In the emptying base of a robot vacuum, a round duct leads filtered air down through a deck to the suction motor. The duct only stands over the deck, and the joint leaks unless something fills it.

- The deck is flat, with a 42 mm round opening.
- The duct's end is a ring of 48 mm outside and 44 mm inside diameter, concentric with the opening. It is drawn 2.1 mm above the deck, give or take a few tenths, but no stop holds it there.
- The duct is the neck of a filter box, which is open at the top. The box's rim is 147.5 x 80 mm outside, with a 2 mm wall. Between the rim and the cover above it lies a second foam gasket, 3 mm thick and drawn squeezed to 2.1 mm.
- A collar of 48.4 mm inside diameter stands on the deck round the joint.
- The duct is under suction for some seconds a day. Air that leaks in here bypasses the dust filter.
- The duct is lowered from above, and the joint is then out of sight.
- 200,000 bases are built a year, each with one such joint.

The gap varies by a few tenths and nothing here presses hard, so the seal has to be soft and forgiving. Die-cut foam costs almost nothing and needs no mould.

I make it 3 mm thick for the 2.1 mm gap. With the duct at its drawn height, that squeezes it by 0.9 mm, or 30 per cent, and a few tenths of error still leave it tight. The outside is 48.2 mm, so it drops into the collar with 0.1 mm all round and centres itself. The inside is 42 mm, flush with the deck's opening, so it doesn't narrow the air's way. The band is then 3.1 mm wide, and the duct's 2 mm wall presses on its outer part.

An adhesive back holds it to the deck, so it can't shift while the duct comes down unseen, or be drawn into the opening by the suction.

Foam alone can't keep the joint shut under suction, because the outside air lifts the filter box. It does so over about 9,350 mm², the box's inside less the duct's bore. At 5 kPa, which a vacuum motor easily reaches, that's 47 N on the 870 mm² of the rim's wall, or 54 kPa, and soft foam gives well past 30 per cent under that. With no stop, the duct would stand 3 mm above the deck once the rim's foam is down to 1.2 mm, and this gasket would no longer seal.

So I've asked the box's designer for four lugs, two on each long side, 40 mm from the ends. Each is 8 mm long and stands 2.1 mm higher than the rim, from 2 to 5 mm outside it, clear of the rim's foam. The lugs meet the cover and stop the box at its drawn height, so this gasket keeps its 30 per cent under suction. At rest the box may settle a little lower, which only squeezes this gasket more. The box doesn't have the lugs yet, and until it does, the joint can open under suction.

The model, in build123d:

```python
"""Neck gasket."""

import functools
from build123d import *

GASKET_T = 3
NECK_R = 24


def discs(d, *spots):
    with BuildSketch() as s:
        with Locations(*[p[:2] for p in spots or [(0, 0)]]):
            Circle(d / 2)
    return s.sketch


def ring(outer_d, inner_d, *spots):
    return discs(outer_d, *spots) - discs(inner_d, *spots)


ACROSS = {"x": (Plane.YZ, 1), "y": (Plane.XZ, -1), "z": (Plane.XY, 1)}


def prism(sketch, start, end, draft=0, along="z"):
    """The sketch, extruded from start to end; on the way its sides lean in by draft, or out if that is negative. Of a list of sketches, what they share."""
    if isinstance(sketch, list):
        return functools.reduce(lambda a, b: a & b, [prism(s, start, end, draft, along) for s in sketch])
    plane, sign = ACROSS[along]
    plane, way = plane.offset(sign * start), plane.z_dir * sign * (end - start)
    solids = [Solid.extrude(plane * face, way) for face in sketch.faces()]
    if draft:
        neutral = Plane(plane.origin, z_dir=way)
        solids = [s.draft([f for f in s.faces() if abs(f.normal_at().dot(plane.z_dir)) < 0.5], neutral, draft) for s in solids]
    return Part(solids)


def pad(sketch, start, end, draft=0, along="z"):
    add(prism(sketch, start, end, draft, along))


with BuildPart() as gasket:
    pad(ring(2 * NECK_R + 0.2, 2 * (NECK_R - GASKET_T)), 0, GASKET_T)

result = gasket.part
```
